Each disk tray of a server needs a conductive seal between its front and the bay. Sizes in mm from the middle of the tray's lower front edge: x across, z up.

1. The bay is 107 wide. Flat metal lies 31.5 above the tray's underside. The tray is 106.4 wide and 30 high.
2. The part is clamped between the tray's steel front and a plastic bezel by two 2.2 screws, at x −37.9 and 17.9, z 15.
3. Cooling air passes between x −34 and 14.5, z 3.7 to 27.
4. A button's tail crosses at x 34 to 38.4, z 12.9 to 17.1. Light pipes cross at x 51 to 52.4, z 20.5 to 28.5.
5. It must earth the tray, centre it and hold it down, yet add only a few newtons of friction when the tray slides.
6. 16,000 a year.

Low friction and steady contact call for many soft springs. The part is 0.15 mm spring steel, stainless 301, blanked in a progressive die with its fingers formed on a multi-slide; 16,000 a year pays for both.

Eight fingers, 8 mm wide, rise from the top edge and lean rearward against the metal above. They bridge the 1.5 mm gap and press the tray down. Two side fingers, 11 mm wide, lean forward against the bay's walls and centre the tray.

The top fingers are about 9.2 mm long and are pressed in by 0.5 mm. Each then gives 193,000 x 8 x 0.15³ x 0.5 / (4 x 9.2³) = 0.8 N, at a stress near 260 MPa, far below what this steel bears.

The model draws the fingers in their free shape, to which the tools form them. The top ones rise to z 32, 0.5 above the metal's face. The side ones reach out to x 53.8, 0.3 beyond the bay's wall, which is as much as the tray's play on each side. Made to the shape in which they stand in the bay, up to z 31.49 and out to x 53.48, they would barely reach the metal and would neither earth the tray surely nor hold it.

Two windows leave the air and the button's tail free, and the screws pass through the bars beside them. The frame ends at x 50.5, short of the light pipes.

The model, in CadQuery:

```python
"""Tray shield. Clamped between pan and bezel. Its fingers earth the tray, close the gaps round it, centre it and press it on to its ledges."""

import cadquery as cq

T = 1
BAY = 108
ROWS = (2, 33.5)
TRAY_H = 30
FOIL_T = 0.15
FOIL_R = 0.9
TOP_PRESS, SIDE_PRESS = 0.5, 0.3  # the fingers are drawn free; the bay presses them in by this much
BUTTON_X = 34
VENT, VENT_PITCH = 5, 6.2
VENT_X = [BUTTON_X + VENT / 2 + VENT_PITCH * k for k in range(-13, 2)]
BOSSES = [(VENT_X[k], TRAY_H / 2) for k in (1, 10)]


def about(middle, size):
    return middle - size / 2, middle + size / 2


def fold(plane, start, end, *points, t=FOIL_T, r=FOIL_R):
    """Bent sheet whose middle follows the points. All its bends turn left."""
    points = [cq.Vector(*p) for p in points]
    ways = [(b - a).normalized() for a, b in zip(points, points[1:])]
    normals = [cq.Vector(-w.y, w.x) for w in ways]
    bends = []
    for corner, n1, n2 in zip(points[1:], normals, normals[1:]):
        inward = (n1 + n2).normalized()
        centre = corner + inward * ((r + t / 2) / inward.dot(n1))
        bends.append((centre, n1, inward, n2))

    first, last = normals[0] * (t / 2), normals[-1] * (t / 2)
    p = points[0] - first
    sheet = cq.Workplane(plane).workplane(offset=start).moveTo(p.x, p.y)
    # Outside of the bends
    for centre, n1, inward, n2 in bends:
        p = centre - n1 * (r + t)
        sheet = sheet.lineTo(p.x, p.y).threePointArc(
            centre - inward * (r + t), centre - n2 * (r + t)
        )
    for p in (points[-1] - last, points[-1] + last):
        sheet = sheet.lineTo(p.x, p.y)
    # Inside of the bends
    for centre, n1, inward, n2 in reversed(bends):
        p = centre - n2 * r
        sheet = sheet.lineTo(p.x, p.y).threePointArc(
            centre - inward * r, centre - n1 * r
        )
    p = points[0] + first
    return sheet.lineTo(p.x, p.y).close().extrude(end - start)


face, wall, roof = FOIL_T / 2, (BAY - T) / 2, ROWS[1] - ROWS[0]

shield = cq.Workplane("XZ").center(0, 15.5).rect(101, 26.8).extrude(-FOIL_T)
for left, right in ((-34.5, 15), (21, 48)):
    window = (
        cq.Workplane("XZ")
        .center((left + right) / 2, 15.5)
        .rect(right - left, 23.6)
        .extrude(-FOIL_T)
        .edges("|Y")
        .fillet(1)
    )
    shield = shield.cut(window)
shield = shield.cut(cq.Workplane("XZ").pushPoints(BOSSES).circle(1.2).extrude(-FOIL_T))

for k in range(8):
    shield = shield.union(
        fold("YZ", *about(10.4 * (k - 3.5), 8), (face, 28), (face, TRAY_H + 0.3), (-9, roof + TOP_PRESS - 0.04), (-12, TRAY_H + 0.4 + TOP_PRESS))
    )

side = fold("XY", 8, 19, (49, face), (51.6, face), (wall + SIDE_PRESS, 6), (52.4 + SIDE_PRESS, 8.5))
shield = shield.union(side).union(side.mirror("YZ"))

result = shield
```
